Four small rollers keep a film carriage from swaying sideways in its mast. Design the piece that carries one of them; we need 1,200 a year.

The trolley's side plate is the datum face, and it's part of a weldment. The mast's inner wall is 34 away from it. The roller is 32 across and 14 long, with an 8 mm bolt through it. The axle lies level and parallel to both faces, nominally 17.7 from the trolley, which leaves the roller 0.3 of play. Mast walls vary, so the fitter has to be able to shift the axle about 1.5 each way, toward the wall or back.

A 20 kg reel hangs well to one side and the film pulls as well. Together they press a roller with up to 450 N, straight back toward the trolley. Nothing but the roller may touch the wall.

The roller only ever pushes toward the trolley, so a short plate standing out from it, square to the axle, does the job. It is laser-cut from 8 mm S235 and welded on by its edge.

The roller sits on one face of the plate, so the force acts 11 mm from the plate's middle: 450 × 11 = 5 N·m. Across the slot, 19 mm of width remains at 8 thick, which gives about 25 MPa of bending. The thickness is there for a stiff seat and a sound weld more than for strength.

Weld it along the face away from the roller only. With the axle set back by 1.5, the roller turns just 0.2 from the trolley, and a bead on its side would jam it. The force acts 7 mm outside the plate's near face and tries to lift the far one, 8 mm behind, with 450 × 7 / 8 = 390 N. A 4 mm fillet over the full 28 carries that at about 5 MPa.

The bolt goes through a slot 9 wide whose end centres are 3 apart, so the axle moves 1.5 each way for setting.

The plate is 28 wide and 31 long. It ends 3 short of the mast's wall, so the roller touches first. The outer corners are rounded by 8.

CAD program (build123d, mm):

```python
"""Side lug. x points outward from the side roller's axis."""

import math
from build123d import *

CLEAR = {3: 3.4, 4: 4.5, 5: 5.5, 6: 6.6, 8: 9, 10: 11, 12: 13.5}
MAST_W = 190
MAST_T = 3
TROLLEY_Y = 48
TROLLEY_T = 10
GUIDE_PLAY = 0.3
GUIDE_SLOT = 3
SIDE_ROLLER = (32, 14)
SIDE_LUG = (31, 28, 8)


def profile(points, plane=Plane.XY):
    """A face through corners (x, y); a third number rounds the corner or, if negative, chamfers it."""
    if sum(a[0] * b[1] - a[1] * b[0] for a, b in zip(points, [*points[1:], points[0]])) < 0:
        points = points[::-1]
    corners, spots = [], [Vector(*p[:2]) for p in points]
    for k, spot in enumerate(spots):
        size = points[k][2] if len(points[k]) > 2 else 0
        back, ahead = (spots[k - 1] - spot).normalized(), (spots[(k + 1) % len(spots)] - spot).normalized()
        half = math.radians(back.get_angle(ahead)) / 2
        leg = size / math.tan(half) if size > 0 else -size
        corners.append((spot + back * leg, spot + (back + ahead).normalized() * (size / math.sin(half) - size) if size > 0 else None, spot + ahead * leg))
    edges = []
    for (start, middle, end), following in zip(corners, [*corners[1:], corners[0]]):
        if (end - start).length > 1e-6:
            edges.append(Edge.make_line(start, end) if middle is None else Edge.make_three_point_arc(start, middle, end))
        if (following[0] - end).length > 1e-6:
            edges.append(Edge.make_line(end, following[0]))
    return plane * Face(Wire(edges))


def mirrored(half):
    return [*half, *((p[0], -p[1], *p[2:]) for p in half[::-1])]


SIDE_REACH = MAST_W / 2 - MAST_T - GUIDE_PLAY - SIDE_ROLLER[0] / 2 - TROLLEY_Y - TROLLEY_T

long, wide, thick = SIDE_LUG
with BuildPart() as lug:
    with BuildSketch():
        add(profile(mirrored([(-SIDE_REACH, wide / 2), (long - SIDE_REACH, wide / 2, 8)])))
        SlotCenterToCenter(GUIDE_SLOT, CLEAR[8], mode=Mode.SUBTRACT)
    extrude(amount=-thick)

result = lug.part
```
